A robot vacuum's right wheel hangs on a swinging gear case. You design its outboard cover, which is also one of the arm's two pivots and takes the pull of the spring.

Origin: pivot axis at the motor's face; x along the arm, y toward the floor, z outboard. The case meets you at z 7.2. Its outline is circles on y 0: radius 15 at x 0, 15.5 at x 15, 17 at x 30 and 24.5 at x 52. Screws of 2.2 mm go in at (47, 23.5), (73.5, −11.5) and (−10.5, −13.2).

Two 2 mm gear pins at x 15 and 30 end at z 18 and need steadying. Gears reach z 10.2 at x 15, 15.3 at x 30, and 15 at x 52, where the radius is 18.1 and the hub ends at 16.4. The gear at x 30 also has a wheel of radius 12.4, up to z 9.8. The body's wall allows z 20, but only z 11.4 round the pivot, as far as 7.6 from its axis toward the wheel, measured level while the arm swings from 22.5° below level to 4° above.

The pivot bearing has an 8.4 bore, z 11.4 to 14 in its half toward the floor and z 12.2 to 14 in its upper half, and puts up to 45 N on you. The spring, of 0.8 wire, pulls 14 N at z 8.7, 24 from the pivot at −99° from x. Grease stays in, hair out. 60,000 a year.

The gears stand tallest near the axle, so the cover is a flat 1.8 mm flange that rises there into a dome. The dome tops out at about z 19, inside the limit of 20, and clears the axle's gear by 1 mm at the rim. ABS is stiff enough and moulds without a slide.

Bosses inside reach down to the two pins and hold their free ends in 2.05 mm holes, so the tooth forces can't tilt them.

The pivot is a hollow stub of 8 mm. With 45 N acting 2 mm from its shoulder, at the middle of the bearing's upper half, the bending stress is 90 / 45 = 2 MPa. The hollow keeps it from sinking as it cools.

The spring hooks into a 2 mm eye on a horn 3 mm thick. At the case's edge, 9 mm from the eye, 14 N gives 126 / 41 = 3 MPa. A low rib laps 1 mm inside the case's wall over much of the joint and holds the grease back.

The model, in CadQuery:

```python
"""Right arm cover."""

from math import acos, atan2, cos, degrees, hypot, radians, sin, tan
import cadquery as cq

DRAFT = 0.6
THIN = 1.8
CHASSIS_WALL = 2.6
SMALL_BOSS = 5.0
SMALL_CLEAR = 2.5
PINION = (0.5, 12, 0.3)
FIRST_WHEEL = (0.5, 48, -0.3)
AXLE_PINION, AXLE_WHEEL = (0.8, 11, 0.35), (0.8, 44, -0.35)
TOP_GEAR = (10.2, 15)
PIN_D = 2


def centres(a, b):
    return a[0] * (a[1] + b[1]) / 2


def polar(r, angle, at=(0, 0)):
    return at[0] + r * cos(radians(angle)), at[1] + r * sin(radians(angle))


ARM_Y = 120.5
ARM_ANGLE = 22.5
ARM_SWING = 26.5
FIRST_X = centres(PINION, FIRST_WHEEL)
SECOND_X = 2 * FIRST_X
AXLE_X = SECOND_X + centres(AXLE_PINION, AXLE_WHEEL)
ARM_LOBES = [(0, 0, 15), (FIRST_X, 0, 15.5), (SECOND_X, 0, 17), (AXLE_X, 0, 24.5)]
DOME_LOBES = [(SECOND_X, 0, 16), (AXLE_X, 0, 21)]
NOSE_LOBES = [(FIRST_X, 0, 6), (SECOND_X - 9, 0, 9)]
ARM_SPLIT, DOME_TOP, DOME_BLEND = 7.2, 19.1, 4
ARM_SCREWS = [(47, -23.5), (73.5, 11.5), (-10.5, 13.2)]
HORN_ANGLE = 90 + ARM_ANGLE - ARM_SWING / 2
HORN_R = 24
HORN_T = 3
STUB_D = 8
WELL_STEP = (-41, 134.5)
STUB_SHOULDER = WELL_STEP[1] - CHASSIS_WALL - 0.3 - ARM_Y


def disc(d, places, z0, z1, slope=DRAFT):
    """Round bosses from z0 to z1, narrowing by the draft; a negative draft widens them."""
    return cq.Workplane(origin=(0, 0, z0)).pushPoints(places).circle(d / 2).extrude(z1 - z0, taper=slope)


def lobes(circles, grow, z0, z1):
    """Overlapping circles (x, y, r): the outline of a gear case."""
    body = cq.Workplane(origin=(0, 0, z0))
    for x, y, r in circles:
        body = body.moveTo(x, y).circle(r + grow).extrude(z1 - z0)
    return body


def hull(circles, grow, z0, z1, slope=DRAFT):
    """Two circles, joined by their tangents."""
    (x0, y0, r0), (x1, y1, r1) = circles
    way, spread = degrees(atan2(y1 - y0, x1 - x0)), degrees(acos((r0 - r1) / hypot(x1 - x0, y1 - y0)))
    a, b = [[polar(r + grow, way + side * spread, at) for side in (1, -1)] for r, at in ((r0, (x0, y0)), (r1, (x1, y1)))]
    return (
        cq.Workplane(origin=(0, 0, z0))
        .moveTo(*a[0])
        .threePointArc(polar(r0 + grow, way + 180, (x0, y0)), a[1])
        .lineTo(*b[1])
        .threePointArc(polar(r1 + grow, way, (x1, y1)), b[0])
        .close()
        .extrude(z1 - z0, taper=slope)
    )


def dome_room(inset):
    dome = hull(DOME_LOBES, -inset, ARM_SPLIT, DOME_TOP - inset)
    return dome.faces(">Z").edges().fillet(DOME_BLEND - inset)


def make_left_arm_cover():
    """Outboard half: dome over the gears, pivot stub and the spring's horn."""
    top, eye = ARM_SPLIT + THIN, polar(HORN_R, HORN_ANGLE)

    part = (
        lobes(ARM_LOBES, -0.1, ARM_SPLIT, top)
        .union(disc(SMALL_BOSS + 0.6, ARM_SCREWS, ARM_SPLIT, top, 0))
        .union(hull([(*eye, 2.8), (*polar(10, HORN_ANGLE), 5.5)], 0, ARM_SPLIT, ARM_SPLIT + HORN_T, 0))
        .union(dome_room(0))
        .union(hull(NOSE_LOBES, 0, top, DOME_TOP + 0.1))
        .union(hull([(*ARM_SCREWS[0], 4), (ARM_SCREWS[0][0], -15, 4.5)], 0, ARM_SPLIT, DOME_TOP - 2))
        .union(disc(STUB_D + 3, [(0, 0)], top, STUB_SHOULDER))
        .union(disc(STUB_D, [(0, 0)], STUB_SHOULDER, STUB_SHOULDER + 3.4))
        .cut(dome_room(THIN))
        .cut(hull(NOSE_LOBES, -1.7, ARM_SPLIT, DOME_TOP - 2.1))
        .cut(disc(4.6, ARM_SCREWS[:1], top, DOME_TOP, -DRAFT))
        .cut(disc(STUB_D - 3.4, [(0, 0)], ARM_SPLIT, STUB_SHOULDER + 1.4))
    )

    lip = (
        lobes(ARM_LOBES, -2.05, ARM_SPLIT, ARM_SPLIT - 1)
        .cut(lobes(ARM_LOBES, -2.95, ARM_SPLIT, ARM_SPLIT - 1))
        .cut(cq.Workplane(origin=(22, 0, ARM_SPLIT)).rect(36, 50).extrude(-1))
        .cut(disc(SMALL_BOSS + 2, ARM_SCREWS, ARM_SPLIT, ARM_SPLIT - 1, 0))
    )

    post_z, post_top = TOP_GEAR[0] + 0.2, DOME_TOP - 1
    spread = 2 * (post_top - post_z) * tan(radians(DRAFT))
    rib = (
        cq.Workplane(origin=(FIRST_X - 2.6, 0, post_z))
        .rect(5.2, 3.2)
        .workplane(offset=post_top - post_z)
        .rect(5.2 + spread, 3.2 + spread)
        .loft(ruled=True)
    )

    return (
        part.union(lip)
        .union(disc(4.6, [(FIRST_X, 0)], post_z, post_top, -DRAFT).union(rib))
        .union(disc(4.6, [(SECOND_X, 0)], TOP_GEAR[1] + 0.45, DOME_TOP - 1, 0))
        .cut(disc(PIN_D + 0.05, [(FIRST_X, 0), (SECOND_X, 0)], ARM_SPLIT, 18.1, 0))
        .cut(disc(SMALL_CLEAR, ARM_SCREWS, ARM_SPLIT, top + 2, 0))
        .cut(disc(2, [eye], ARM_SPLIT, top + 2, 0))
    )


piece = make_left_arm_cover()

result = piece.mirror("XZ")
```
